A turning hub carries a bottle-gripping head that can float upward. This level member joins hub and head. Datum: the hub's axis; x runs along the member.

- Hub above: a 39.5 mm pilot and six M8 screws from below on a 60 mm circle.
- At x = ±142 mm, a guide sleeve stands on top: 128 mm flange, four M8 screws from above on a 110 mm circle, at 45 degrees. A 70 mm column rises through from below without touching.
- At x = ±334 mm, a small air cylinder hangs by its M22 nose.
- An M18 sensor at x = 230 mm, and a hose clamp with two M6 screws at x = ±28 mm, 58 mm to the back.
- Load: 130 kg below, and in the hardest stop 850 N m twisting about x, shared by both sides.
- Every kilogram loads three drives. 20 a year.

Everything bolts on from above or below, so a flat plate is enough. I laser-cut it from 15 mm aluminium 6061-T6, which keeps it light and is thick enough for M8 threads.

The twist decides the width. Each side takes 425 N m; at 140 mm wide that is about 3 x 425,000 / (140 x 15²) = 40 MPa of shear, against roughly 140 at yield. The width of 140 mm also carries the 128 mm sleeve flanges. It runs out to x = 212 mm, just past them. Beyond that it holds only the small cylinders and the sensor, so the plate tapers to 52 mm at its ends, 720 mm apart.

The sleeve bores are 74 mm, 2 mm clear of the column all round. A 40 mm hole centres the hub's pilot. Sleeve screws and hose clamp go into tapped holes, so there are no nuts underneath, where the head rises.

The part in FreeCAD (millimetres):

```python
"""Crosshead."""

import math

import FreeCAD as App
import Part
from FreeCAD import Vector

SIDES = (-1, 1)
CENTRE = [(0, 0)]


def ring(count, circle, start=0, middle=(0, 0)):
    turns = [math.radians(start + 360 * k / count) for k in range(count)]
    return [(middle[0] + circle / 2 * math.cos(t), middle[1] + circle / 2 * math.sin(t)) for t in turns]


CLEAR = {4: 4.5, 5: 5.5, 6: 6.6, 8: 9, 10: 11, 12: 13.5}  # ISO 273
CUT_PLAY = 0.5
EYE_THREAD = 18
PLATE_T = 15
HUB_HOLES = ring(6, 60)
HUB_PILOT = 40
HOSE_CLAMP_Y = 58
HOSE_CLAMP_HOLES = [(-28, 0), (28, 0)]
COLUMN_X = 142
FLOAT_X = 334
SLEEVE_HOLES = ring(4, 110, 45)
SLEEVE_BORE = 74
FLOAT_NOSE = 22
FLOAT_EYE_X = 230


def holes(d, spots, top):
    """Holes from the height top down to z = 0."""
    return [Part.makeCylinder(d / 2, top, Vector(x, y, 0)) for x, y in spots]


def plate(points, thickness, r):
    corners = [Vector(x, y, 0) for x, y in points]
    outline = Part.makePolygon(corners + corners[:1])
    body = Part.Face(outline).extrude(Vector(0, 0, thickness))
    upright = [e for e in body.Edges if e.BoundBox.ZLength > thickness / 2]
    return body.makeFillet(r, upright)


def shifted(spots, x, y):
    return [(u + x, v + y) for u, v in spots]


tip, waist = FLOAT_X + 26, COLUMN_X + 70
crosshead = plate([(-tip, -26), (-waist, -70), (waist, -70), (tip, -26), (tip, 26), (waist, 70), (-waist, 70), (-tip, 26)], PLATE_T, 12)
cuts = holes(HUB_PILOT, CENTRE, PLATE_T)
cuts += holes(CLEAR[8], HUB_HOLES, PLATE_T)
cuts += holes(EYE_THREAD, [(FLOAT_EYE_X, 0)], PLATE_T)
cuts += holes(6, shifted(HOSE_CLAMP_HOLES, 0, HOSE_CLAMP_Y), PLATE_T)
for s in SIDES:
    cuts += holes(SLEEVE_BORE, [(s * COLUMN_X, 0)], PLATE_T)
    cuts += holes(8, shifted(SLEEVE_HOLES, s * COLUMN_X, 0), PLATE_T)
    cuts += holes(FLOAT_NOSE + CUT_PLAY, [(s * FLOAT_X, 0)], PLATE_T)

result = crosshead.cut(cuts)
Part.show(result)
```
